Fingers, weed and rocks must be kept off a 66 mm propeller on an underwater vehicle by a ring round it, of which twelve are needed a year. Three stays, 10 mm wide and 120° apart, lie with their inner faces on a 75 mm circle about the shaft and have 3.1 mm holes at 19.5 mm toward the motor and 18.5 mm away from it, measured from the middle of the blades, which reach 3.4 mm either way; the stays end 28.5 mm beyond that middle. A 50 N knock from the side, in sea water, must not push the ring into the blades.

A 75 mm circle is a standard pipe size, so the ring is a length of 75 x 2.2 mm PVC pipe, cut and chamfered on a lathe and drilled in a jig. Its 70.6 mm bore leaves about 2.5 mm round the blade tips.

Stiffness is the question. Taken as a plain ring of 36.4 mm mean radius, loaded across its full width, it gives way by 0.149 x 50 x 36.4³ / (3,000 x 51.5) = 2.3 mm across the diameter. That is about 1.2 mm a side, half the clearance. The stress is near 12 MPa.

At 58 mm long, the ring ends level with the stays and keeps the blades 25 mm inside either rim. Six 3.1 mm holes, 10 mm from each end, match the stays and take 3 mm rivets, whose inner heads stay 12 mm clear of the blades.

A ring alone guards the blades from the side only: through its open ends a finger or weed reaches them 25 mm in. So a guard lies on each rim, with no gap wider than 8 mm. ISO 13857 asks for 20 mm behind a slot of that width, and there are 25 mm. The two guards are pieces of their own, asked of their designer: printed PA12 discs, 74 mm across and 4 mm thick, with 7.5 mm square holes between 2 mm bars. The one toward the motor also has a 14 mm hole in the middle, which lets the 6 mm shaft and the 12 mm pin across it through.

Three more 3.1 mm holes at each end, 5 mm from the rim and midway between the stays, take 2.5 mm cable ties that bind the guards on. To reach the propeller, the ties of the guard away from the motor are cut, and new ones are put in afterwards. The thruster must not run without both guards. Their bars cover over a third of each opening, which costs thrust that is still to be measured, and thin strands of weed can still be drawn through.

The model, in build123d:

```python
"""Duct, with its motor end at z = 0 and the middle of the blades at z = 29.5.

DUCT_Z, RIVET_Z and GUARD_Z are measured along the shaft from the middle of the motor's clamp, 90 mm before the duct.
"""

from math import cos, radians, sin
from build123d import *

EDGE = 0.5  # lead-in chamfers
DUCT_D, DUCT_BORE, DUCT_L, DUCT_Z = 75, 70.6, 58, 90  # PVC pipe 75 x 2.2
STAY_TURNS = (0, 120, 240)
RIVET_HOLE = 3.1
RIVET_GRIP = 4.3
RIVET_Z = (100, 138)
GUARD_TURNS, GUARD_Z = (60, 180, 300), (95, 143)  # cable ties through these holes, drilled as for the rivets, bind a guard to each rim


def polar(radius, angle):
    return radius * cos(radians(angle)), radius * sin(radians(angle))


def half_section(points):
    """The sketch that a turned piece is revolved from; points are (diameter, z)."""
    with BuildSketch(Plane.XZ, mode=Mode.PRIVATE) as section:
        Polygon(*[(d / 2, z) for d, z in points], align=None)
    return section.sketch


def pipe_outside(d, length, edge=EDGE):
    return [(d - 2 * edge, 0), (d, edge), (d, length - edge), (d - 2 * edge, length)]


def pipe_mouth(bore):
    return [(bore + 2 * EDGE, 0), (bore, EDGE)]


def seated_pipe(d, length, seat, far=None):
    """far is the bore of the other end, if that differs."""
    return pipe_outside(d, length) + [(a, length - z) for a, z in far or seat] + seat[::-1]


DUCT_HOLES = [Plane((*polar(DUCT_D / 2, turn), z - DUCT_Z), z_dir=(*polar(1, turn), 0)) for turns, heights in ((STAY_TURNS, RIVET_Z), (GUARD_TURNS, GUARD_Z)) for turn in turns for z in heights]


def plain_pipe(d, bore, length):
    with BuildPart() as pipe:
        revolve(half_section(seated_pipe(d, length, pipe_mouth(bore))), Axis.Z)
    return pipe.part


with BuildPart() as duct:
    add(plain_pipe(DUCT_D, DUCT_BORE, DUCT_L))
    with Locations(*DUCT_HOLES):
        Hole(RIVET_HOLE / 2, RIVET_GRIP)

result = duct.part
```
